A potentiometer reads the angle of a servo's output shaft and must be held in line with it. It has a 13 mm body, an M7 × 0.75 bush 5 mm long with a nut 10 mm across flats and 2 mm thick, and a 1.4 mm tab, 2 mm long, at 5.7 mm from the axis. Measured from the sensor's mounting face towards the output, two posts for 2.2 mm tapping screws end at 3 mm, each 12.2 mm from the axis, on opposite sides of it and a quarter turn from the tab, and a 19 mm round pilot in the housing runs from 11 to 13 mm. A coupling 8.4 mm across turns between sensor and output. The drag is only 2 mN m. Each of the 50 servos a year needs one.

The load is tiny, and alignment is what matters. I print the holder solid in PETG, with the sensor's face on the bed and the tube upwards, so that the face is flat and no support is needed.

The tube is 18.6 mm across and 12.5 mm long, so it enters the pilot by 1.5 mm with 0.2 mm of play a side. That play is wanted: the shaft is turned first, the holder finds its centre, and only then are the two screws tightened. Their 2.4 mm holes leave 0.1 mm a side for it.

The floor under the sensor is 2.5 mm thick, which leaves 2.5 mm of the bush for the 2 mm nut. A 1.6 mm hole takes the tab and stops the sensor turning. The tube's 15.5 mm bore leaves 2 mm round the nut's corners for a thin driver, and lets the coupling turn freely.

The ears for the screws are 3 mm thick, the distance from the sensor's face to the posts.

The part in build123d (millimetres):

```python
"""Sensor holder. Carries the potentiometer on z = 0; its tube enters the pilot behind the rear bearing"""

from collections import namedtuple
from build123d import *

FLANGE_AT = 17
FLANGE_T = 9.5
SEAM = FLANGE_AT + FLANGE_T
EDGE_BREAK = 0.3
LEAD_IN = 0.4
PRINT_PLAY = 0.2  # a side, where two prints locate each other
TAPPING_CLEAR = 2.4
POST_D = 5.4
Bearing = namedtuple("Bearing", "bore outside width ring")
REAR_BEARING = Bearing(10, 19, 5, 12.9)
REAR_BEARING_SUNK = 1
DECK_LIP = 2
REAR_BEARING_AT = SEAM + REAR_BEARING_SUNK
SHAFT_END = REAR_BEARING_AT + REAR_BEARING.width
TAIL_L = 4.5  # flatted like the sensor's shaft
TAIL_END = SHAFT_END + TAIL_L
POT_BUSH_D = 7
POT_SHAFT_L = 10
POT_TAB_R = 5.7
POT_TAB_D = 1.4
SHAFT_GAP = 0.5
POT_AT = TAIL_END + SHAFT_GAP + POT_SHAFT_L
HOLDER_T, HOLDER_FLOOR, HOLDER_BORE = 3, 2.5, 15.5
HOLDER_D = REAR_BEARING.outside - 2 * PRINT_PLAY
HOLDER_SCREW_R = 12.2
HOLDER_GAP = 0.5
UP = (Align.CENTER, Align.CENTER, Align.MIN)


def from_below(*points):
    """Places for holes that go up from the plane z = 0."""
    return [Location((x, y, 0), (180, 0, 0)) for x, y in points]


height = POT_AT - SHAFT_END - DECK_LIP - HOLDER_GAP
with BuildPart() as holder:
    with BuildSketch():
        SlotCenterToCenter(2 * HOLDER_SCREW_R, POST_D - PRINT_PLAY)
        Circle(HOLDER_D / 2)
    extrude(amount=HOLDER_T)
    Cylinder(HOLDER_D / 2, height, align=UP)
    chamfer(holder.edges().group_by(Axis.Z)[-1], EDGE_BREAK)
    with Locations((0, 0, height)):
        Hole(HOLDER_BORE / 2, height - HOLDER_FLOOR)
    with Locations(from_below((0, 0))):
        CounterSinkHole((POT_BUSH_D + PRINT_PLAY) / 2, POT_BUSH_D / 2 + LEAD_IN, HOLDER_FLOOR, 90)
    with Locations((0, -POT_TAB_R)):
        Hole((POT_TAB_D + PRINT_PLAY) / 2, HOLDER_FLOOR)
    with GridLocations(2 * HOLDER_SCREW_R, 0, 2, 1):
        Hole(TAPPING_CLEAR / 2, HOLDER_T)

result = holder.part
```
